Behind a robot vacuum's suction slot, something has to wipe the floor and hold dirt in the air stream until it is drawn up. That is this part.

Datum: body centre, y ahead, z up from the floor. A rigid frame clamps it against a seat at z 12. The frame's opening is a U, open to the front: rear edge at y 38.3, 36.5 mm to each side, 37.5 at y 46 and 42 at y 54.2. On top, the frame has a rebate 0.9 mm deep and 2.6 mm wide along this U. The frame's underside is at z 10.

The body settles 0.2 mm on its tyres. Side bristles sweep dirt in under the front ends of the U, and need at least 2 mm over the floor there. Suction is 950 Pa at most. It drags over hard floors and rugs for two hours a day. Make it for 200,000 robots a year, one each.

It must bend over every joint and rug edge and come back, so it is moulded in TPE, as one U-shaped wall about 1.4 mm thick, and 1.3 mm at the free edge. With a grade of 10 MPa modulus, the full 950 Pa bends the free edge by about 0.8 mm (pressure x 11.3⁴ / 8EI, along the leaning wall from the flange down), so suction can't fold it in. This also lifts the edge by 0.25 mm, but only when the mouth is blocked: with the U open to the front, the suction on the wall is far lower.

The free edge is drawn at z 0.2, just what the tyres give, so it wipes without carrying weight. From the frame down, the rear wall leans 3.2 mm forward.

From about y 44 the lower edge rises to 2.8 mm at the front ends, which lets the bristles push dirt in underneath while the rear still wipes.

A flange 1 mm thick and 2.3 mm wide lies in the 0.9 mm rebate, so the frame squeezes it by a tenth. That holds the lip all round without holes or glue, and it can be changed.

CAD program (FreeCAD, mm):

```python
"""Scraper lip."""

import FreeCAD as App
import Part
from FreeCAD import Vector

BELLY = 10
RIM_Z = 24
WALL = 2
LIP_ROOT = [(43, 56), (37.5, 46), (36.5, 38.3)]       # outside of the scraper lip at the frame, and at its free edge
LIP_EDGE = [(41.5, 56), (35.7, 47), (34.2, 41.5)]
LIP_Z, LIP_T = 0.2, 1.5                               # the tyres give by as much under the robot's weight, so the lip wipes the floor
LIP_RISE = 2.8                                        # its wings rise toward their ends, where the bristles sweep dirt in under them
COVER_Y = (54.5, 81.5)
SEAT = BELLY + WALL                                   # the frame clamps the lip against this seat


def symmetric(half):
    """A right half outline, continued round the left."""
    return [*half, *[(-x, y) for x, y in reversed(half)]]


def lip_inside(path, grow, z):
    """All that lies inside the U of the scraper lip, out to grow beyond the path."""
    (x, y), *rest = path
    points = symmetric([*[(a + grow, b - grow * k) for k, (a, b) in ((1, rest[1]), (0.2, rest[0]))], (x + grow, y), (x + grow, y + 5)])
    return Part.makePolygon([Vector(px, py, z) for px, py in points + points[:1]])


def pad(wire, height):
    return Part.Face(wire).extrude(Vector(0, 0, height))


def lip_body(grow, past=0):
    blade = Part.makeLoft([lip_inside(LIP_EDGE, grow, LIP_Z - past), lip_inside(LIP_ROOT, grow, BELLY)], True, True)
    return blade.fuse(pad(lip_inside(LIP_ROOT, grow, BELLY), SEAT + past - BELLY))


flange = pad(lip_inside(LIP_ROOT, 2.3, SEAT - 1), 1)
flange = flange.common(Part.makeBox(120, COVER_Y[0] - 0.3 - 0.2, RIM_Z - BELLY, Vector(-60, 0, BELLY)))

part = lip_body(0).fuse(flange).removeSplitter()
part = part.cut(lip_body(-LIP_T, 0.5))

end, corner = LIP_ROOT[0][1] - 1.9, LIP_EDGE[2][1] + 2
side = [(0, 0), (corner, 0), (end, LIP_RISE), (end, RIM_Z), (0, RIM_Z), (0, 0)]
trim = Part.Face(Part.makePolygon([Vector(-60, y, z) for y, z in side])).extrude(Vector(120, 0, 0))

result = part.common(trim).removeSplitter()
Part.show(result)
```
